Your part is an arm's forearm; we need 20 a year. Datum: the elbow's centre; z runs up the forearm's axis, so the wrist is at z = -500.

At the top, drive J4 bolts on at z = -122 with eight M4 on a 102 circle. Its gear is 110 across and ends at z = -96; the elbow, 134 across, starts at -95. Its motor, 84 across, hangs below, and its plug lies at z = -220 to -238. A hand must reach that plug; a lid can be made to suit.

At the bottom, drive J5 lies along y. It bolts on at y = -50 with eight M3 on an 84 circle. Its gear, 90 across, ends at y = -69, where the wrist follows after 1 mm. Motor (64 across) and plug reach y = 45. A cover 88 across, three M3 on a 72 circle, closes that end at y = 54.

Leads run between the drives. Loads: 95 N m of bending at J4, 180 N m of twist. A 4 mm and a 3 mm dowel clock J4 and J5. Use is indoors.

Two drives at right angles in one hollow body, 20 times a year: I cast it in A356 round a single sand core, and mill the seats and openings.

The tube is 134 mm across at the elbow, to match it and house J4. It then tapers to 86, because below J4 only leads pass. A hub 106 across crosses its end for J5, blended in with a 20 mm radius. Walls are 5.5 mm, and thicker rings inside carry the two drive seats, bored 92 and 75 for the motors.

J4's plug sits deep in the tube, so I cut a window beside it, 54 × 80 mm, centred at z = -232, with two M3 threads for a lid. It is on the +y side, like the cover over J5's plug, so both are reached from one side. Across the window, even 95 N m gives under 5 MPa. Twist gathers at its corners, so they are rounded to 12 mm.

The model, in build123d:

```python
"""Forearm."""

import math
from types import SimpleNamespace as Sizes
from build123d import *

PITCH = {2: 0.4, 3: 0.5, 4: 0.7, 5: 0.8, 6: 1, 8: 1.25, 12: 1.75}
TAP_DRILL = {3: 2.5, 4: 3.3, 5: 4.2, 6: 5, 8: 6.8, 12: 10.2}
CAP_HEAD = {3: 5.5, 4: 7, 5: 8.5, 6: 10, 8: 13, 12: 18}  # ISO 4762
LEAD = 0.5  # lead-in chamfer
FOREARM = 500
WRIST_OFFSET = 162
SEAM = 1  # gap between two links
WALL = 5.5  # of the castings
LARGE_PLUG = Sizes(poles=44, l=28, w=16, deep=12, h=19, stand=26, grams=18)
MIDDLE_PLUG = Sizes(poles=32, l=24, w=14, deep=12, h=16, stand=26, grams=13)
SMALL_PLUG = Sizes(poles=20, l=18, w=9, deep=9, h=13, stand=18, grams=7)
M85 = Sizes(size=85, watts=600, grams=670, can=101, bore=56, stack=26, head=7, shield=8, spacer=35, spacer_m=4, spacer_pcd=93, board=80, plugs=31, coupling=LARGE_PLUG,
            front=(35, 47, 7), rear=(30, 42, 7), bearings=(6807, 6806), cam_seat=32, rotor_seat=38, hollow=25, tube=(22, 1), tube_seal=(28, 4),
            brake=Sizes(d=72, h=20, pcd=63, m=4, screw=25, torque=3, grams=480))
M70 = Sizes(size=70, watts=350, grams=340, can=84, bore=46, stack=18, head=6, shield=8, spacer=30, spacer_m=3, spacer_pcd=77, board=70, plugs=27, coupling=MIDDLE_PLUG,
            front=(30, 42, 7), rear=(25, 37, 7), bearings=(6806, 6805), cam_seat=28, rotor_seat=33, hollow=20, tube=(18, 0.5), tube_seal=(24, 3),
            brake=Sizes(d=60, h=17, pcd=52, m=3, screw=25, torque=1.5, grams=290))
M50 = Sizes(size=50, watts=100, grams=135, can=64, bore=33, stack=14, head=5, shield=6, spacer=28, spacer_m=3, spacer_pcd=57, board=62, plugs=24, coupling=SMALL_PLUG,
            front=(20, 32, 7), rear=(17, 26, 5), bearings=(6804, 6803), cam_seat=19, rotor_seat=23, hollow=13, tube=(12, 0.5), tube_seal=(16, 3),
            brake=Sizes(d=44, h=14, pcd=37, m=3, screw=20, torque=0.6, grams=130))
for motor in (M85, M70, M50):  # stations along the axis, from the face that the drive is bolted on
    motor.shield_z = -(2 * motor.head + motor.stack)
    motor.can_z = motor.shield_z - 2
    motor.brake_z = motor.can_z - motor.shield
    motor.shaft_z = motor.brake_z - motor.brake.h - 6
    motor.ring_z = motor.shaft_z - 6
    motor.board_z = motor.brake_z - motor.spacer
    motor.tube_z = motor.board_z - 4
    motor.lug_r = motor.size / 2 + 2.5
    motor.brake_seat, motor.ring_seat = motor.rear[0] - 0.5, motor.rear[0] - 1
    motor.ring = motor.rear[0] + 9
    motor.lead_r = (motor.bore + motor.size) / 4
G32 = Sizes(size=32, motor=M85, ratio=160, grams=(195, 300, 440, 930, 970), d=142, pcd=132, m=5, screws=(35, 45, 30), flange=8, hat=3, ring=25, spline=13, out=110, out_pcd=100,
            bore=118, rim=10, rim_n=16, hub=68, hub_pcd=56, hub_m=6, hub_n=8, hub_screw=20, floor=10, way=40, dowel=5, neck_hole=10, neck_pcd=79)
G25 = Sizes(size=25, motor=M70, ratio=120, grams=(105, 170, 280, 350, 370), d=110, pcd=102, m=4, screws=(25, 35, 30), flange=7, hat=3, ring=16, spline=14, out=85, out_pcd=77,
            bore=92, rim=8, rim_n=8, hub=52, hub_pcd=42, hub_m=5, hub_n=8, hub_screw=16, floor=9, way=32, dowel=4, neck_hole=7.5, neck_pcd=61)
G20 = Sizes(size=20, motor=M50, ratio=100, grams=(60, 100, 190, 160, 160), d=90, pcd=84, m=3, screws=(18, 25, 25), flange=6, hat=2, ring=11, spline=14, out=70, out_pcd=62,
            bore=75, rim=7, rim_n=8, hub=40, hub_pcd=32, hub_m=4, hub_n=6, hub_screw=16, floor=8, way=24, dowel=3, neck_hole=6, neck_pcd=48)
G17 = Sizes(size=17, motor=M50, ratio=80, grams=(50, 70, 125, 135, 120), d=80, pcd=74, m=3, screws=(18, 25, 25), flange=6, hat=2, ring=11, spline=12, out=60, out_pcd=54,
            bore=68, rim=7, rim_n=8, hub=32, hub_pcd=24, hub_m=3, hub_n=6, hub_screw=10, floor=4, way=14, dowel=3, neck_hole=5, neck_pcd=40)
HUB_PILOT = 2
SPIGOT = 2
FRICTION_SHIM = 0.1
for gear in (G32, G25, G20, G17):
    gear.mouth = gear.flange + gear.hat + gear.ring
    gear.sensor_z = gear.mouth + 1 + gear.spline
    gear.hub_z = gear.sensor_z + gear.rim + gear.m + 1 + HUB_PILOT
    gear.hub_top = gear.hub_z - FRICTION_SHIM
    gear.recess = gear.sensor_z + SPIGOT + 0.5
    gear.rim_face = gear.sensor_z + FRICTION_SHIM
    gear.rim_z = gear.sensor_z + gear.rim
    gear.cup = round(gear.size * 2.54)
    gear.race = (gear.pcd + gear.out_pcd) / 2 - 2
    gear.spigot = gear.out_pcd - 2 * gear.m
    gear.hat_pilot = gear.pcd - 3 * gear.m
    gear.skirt = gear.d + 2
    gear.spot = gear.hub_pcd + CAP_HEAD[gear.hub_m] + 1
    gear.thread = gear.screws[1] - gear.mouth + 1
SEAT_DOWEL = Sizes(angle=15, depth=7)
QUARTER = -90  # turns the dowel hole in J5's seat, and so the drive, about the drive's axis
MARK = Sizes(w=3, deep=1.5, l=4)  # notches on both sides of a seam, which line up at the axis's zero
ELBOW = Sizes(a=(67, 95), b=(72, 112), bulge=5, gear_a=G25, gear_b=G25, rim=103, face=43, cap=98, dome=35, mark=-1)
WRIST = Sizes(a=(53, 92), b=(47, 91), bulge=6, gear_a=G20, gear_b=G17, rim=86, face=36, cap=83, dome=28, mark=1)
RIM_DEPTH = 11
CAP_M = 3
HUB_BLEND = 20
WRIST_HUB = [(53, 4), (52, 28), (49, 44), (45, 54)]
FORE_TUBE = [(-96, 0, 67, 67), (-160, 0, 62, 62), (-225, 0, 54, 54), (-290, 1, 46, 46), (-355, 3, 43, 43), (-420, 3, 43, 43), (-490, 2, 46, 43)]
COVER_LAND = 16
HATCH = Sizes(z=-232, w=54, l=80, corner=12, lap=6, t=2, screws=96, boss=3)  # over J4's plug, on the forearm's +y side


def bevelled(points):
    """Corners (r, z) of a closed outline; one with a third number is chamfered by it."""
    corners = []
    for before, point, after in zip(points[-1:] + points, points, points[1:] + points[:1]):
        if len(point) == 2:
            corners.append(point)
            continue
        for other in (before, after):
            share = point[2] / math.dist(point[:2], other[:2])
            corners.append(tuple(p + (o - p) * share for p, o in zip(point[:2], other)))
    return corners


def half_section(points, plane=Plane.XZ):
    with BuildSketch(plane) as sketch:
        Polygon(*bevelled(points), align=None)
    return sketch.sketch


def curved_section(*runs):
    """A half section from corners and lists of points that a curve runs through."""
    ends = [(run[0], run[-1]) if isinstance(run, list) else (run, run) for run in runs]
    with BuildSketch(Plane.XZ) as sketch:
        with BuildLine():
            for run, (start, _), (_, last) in zip(runs, ends, ends[-1:] + ends):
                if start != last:
                    Line(last, start)
                if isinstance(run, list):
                    Spline(*run)
        make_face()
    return sketch.sketch


def spun(section, plane=Plane.XY):
    with BuildPart() as solid:
        revolve(section, Axis.Z)
    return solid.part.moved(plane.location)


def circle_of(d, count, start=0):
    return [(d / 2 * math.cos(math.radians(start + 360 * k / count)), d / 2 * math.sin(math.radians(start + 360 * k / count))) for k in range(count)]


def bores(points, d, z0, z1, plane=Plane.XY, mode=Mode.SUBTRACT):
    """Round holes (or bosses) at points of a plane, between two heights over it."""
    with BuildSketch(plane.offset(z0)) as sketch:
        with Locations(*points):
            Circle(d / 2)
    extrude(sketch.sketch, z1 - z0, dir=plane.z_dir, mode=mode)


def blind_threads(points, m, depth, plane):
    """Tapped holes down into a plane, each drilled four pitches deeper."""
    floor = -depth - 4 * PITCH[m]
    hole = spun(half_section([(0, 0), (m / 2, 0), (m / 2, -depth), (TAP_DRILL[m] / 2, -depth), (TAP_DRILL[m] / 2, floor), (0, floor - 0.18 * TAP_DRILL[m])]))
    with Locations(*[plane.location * Pos(x, y) for x, y in points]):
        add(hole, mode=Mode.SUBTRACT)


def block(x, y, z, corner=0, mode=Mode.ADD, plane=Plane.XY):
    """A block between the limits x, y and z, with its upright corners rounded."""
    with BuildSketch(plane.offset(z[0])) as sketch:
        with Locations((sum(x) / 2, sum(y) / 2)):
            RectangleRounded(x[1] - x[0], y[1] - y[0], corner) if corner else Rectangle(x[1] - x[0], y[1] - y[0])
    extrude(sketch.sketch, z[1] - z[0], dir=plane.z_dir, mode=mode)


def span(size, middle=0):
    return (middle - size / 2, middle + size / 2)


def facing(way, origin=(0, 0, 0)):
    """The plane square to a direction; its x is the piece's X where it can be, else Y."""
    return Plane(origin, x_dir=(0, 1, 0) if abs(way[0]) == 1 else (1, 0, 0), z_dir=way)


def gear_holes(g):
    """The gear's own four screws, and the eight that hold the drive in its link."""
    holes = circle_of(g.pcd, 12)
    return holes[::3], [hole for k, hole in enumerate(holes) if k % 3]


def drive_dowel(g, turn=0):
    return circle_of(g.pcd, 1, SEAT_DOWEL.angle + turn)


def seat_block(g, r, plane):
    """The ring that a drive is bolted on."""
    back = -g.thread - 4 * PITCH[g.m] - 4
    return spun(half_section([(g.bore / 2, back, 2), (r, back - 0.4 * (r - g.bore / 2)), (r, g.mouth + 30), (g.bore / 2, g.mouth + 30)]), plane)


def seat_profile(g):
    return [(0, 0), (g.d / 2, 0), (g.d / 2, g.mouth - LEAD), (g.d / 2 + LEAD, g.mouth), (0, g.mouth)]


def zero_mark(g, plane, r):
    """On the rim of radius r, toward -x if r is negative."""
    block(sorted((r - math.copysign(MARK.deep, r), r + math.copysign(5, r))), span(MARK.w), (g.mouth - MARK.l, g.mouth + SEAM + MARK.l), 1.4, Mode.SUBTRACT, plane)


def machine_seat(g, plane, rim, turn=0):
    add(spun(half_section(seat_profile(g)), plane), mode=Mode.SUBTRACT)
    blind_threads(gear_holes(g)[1], g.m, g.thread, plane)
    bores(drive_dowel(g, turn), g.dowel, -SEAT_DOWEL.depth, 0, plane)
    zero_mark(g, plane, -rim)


def blended(trunk, *branches, radius):
    """One body, with the creases where the branches meet the trunk rounded."""
    with BuildPart() as body:
        add(trunk)
        add(list(branches))
        if radius:
            fillet(body.edges(Select.NEW), radius)
    return body.part


def output_plane(h):
    return Plane.XY.offset(-h.a[1] - SEAM - h.gear_a.mouth)


def hub_body(outline, start, z, wall=0, past=0):
    """A link's hub about an axis along Y at height z, from its joint face at y = start to its cover's face."""
    r, end = outline[0][0] - wall, outline[-1][1]
    curve = [(p[0] - wall * (1 + 0.2 * k), p[1]) for k, p in enumerate(outline)]
    return spun(curved_section((0, start - past), (r, start - past), curve, (curve[-1][0] - past, end + past) if past else curve[-1], (0, end + past)), facing((0, 1, 0), (0, 0, z)))


def tube_body(rows, wall=0):
    with BuildPart() as tube:
        for z, y, a, b in rows:
            with BuildSketch(Plane.XY.offset(z)):
                with Locations((0, y)):
                    Ellipse(a - wall, b - wall) if a != b else Circle(a - wall)
        loft()
    return tube.part


def tube_row(rows, z):
    """The middle, half width and half depth of a link's tube at a height between its rows."""
    first, second = next(pair for pair in zip(rows, rows[1:]) if (pair[0][0] - z) * (pair[1][0] - z) <= 0)
    return [p + (q - p) * (z - first[0]) / (second[0] - first[0]) for p, q in zip(first[1:], second[1:])]


def cover_plane(outline, z):
    return facing((0, 1, 0), (0, outline[-1][1], z))


def cover_holes(outline):
    return circle_of(2 * outline[-1][0] - COVER_LAND - 2, 3, 90)


def cover_block(outline, z):
    way = outline[-1][0] - COVER_LAND
    return spun(half_section([(way, -RIM_DEPTH - 1, 2), (way + 45, -RIM_DEPTH - 12), (way + 45, 5), (way, 5)]), cover_plane(outline, z))


WRIST_SEAM = WRIST_OFFSET - WRIST.a[1] - SEAM
ROLL_PLANE = output_plane(ELBOW)
BEND_PLANE = facing((0, -1, 0), (0, G20.mouth - WRIST_SEAM, -FOREARM))


def forearm_body():
    return blended(tube_body(FORE_TUBE), hub_body(WRIST_HUB, -WRIST_SEAM, -FOREARM), radius=HUB_BLEND)


def forearm_room():
    with BuildPart() as room:
        add([tube_body(FORE_TUBE, WALL), hub_body(WRIST_HUB, -WRIST_SEAM, -FOREARM, WALL, 1)])
        add(seat_block(G25, FORE_TUBE[0][2], ROLL_PLANE), mode=Mode.SUBTRACT)
        add(seat_block(G20, WRIST_HUB[0][0] - 2, BEND_PLANE), mode=Mode.SUBTRACT)
        add(cover_block(WRIST_HUB, -FOREARM), mode=Mode.SUBTRACT)
    return room.part


HATCH_PLANE = facing((0, 1, 0), (0, 0, HATCH.z))


def hatch_screws():
    """The planes of the forearm's skin at the hatch's two screws."""
    heights = span(HATCH.screws, HATCH.z)
    return [facing((0, 1, 0), (0, round(y + depth, 1), z)) for z, (y, _, depth) in ((z, tube_row(FORE_TUBE, z)) for z in heights)]


with BuildPart() as arm:
    add(forearm_body())
    add(forearm_room(), mode=Mode.SUBTRACT)
    machine_seat(G25, ROLL_PLANE, FORE_TUBE[0][2])
    machine_seat(G20, BEND_PLANE, WRIST_HUB[0][0], QUARTER)
    blind_threads(cover_holes(WRIST_HUB), CAP_M, 7, cover_plane(WRIST_HUB, -FOREARM))
    block(span(HATCH.w), span(HATCH.l), (0, FORE_TUBE[0][2]), HATCH.corner, Mode.SUBTRACT, HATCH_PLANE)
    for plane in hatch_screws():
        bores([(0, 0)], CAP_M, -2 * WALL, WALL, plane)

result = arm.part
```
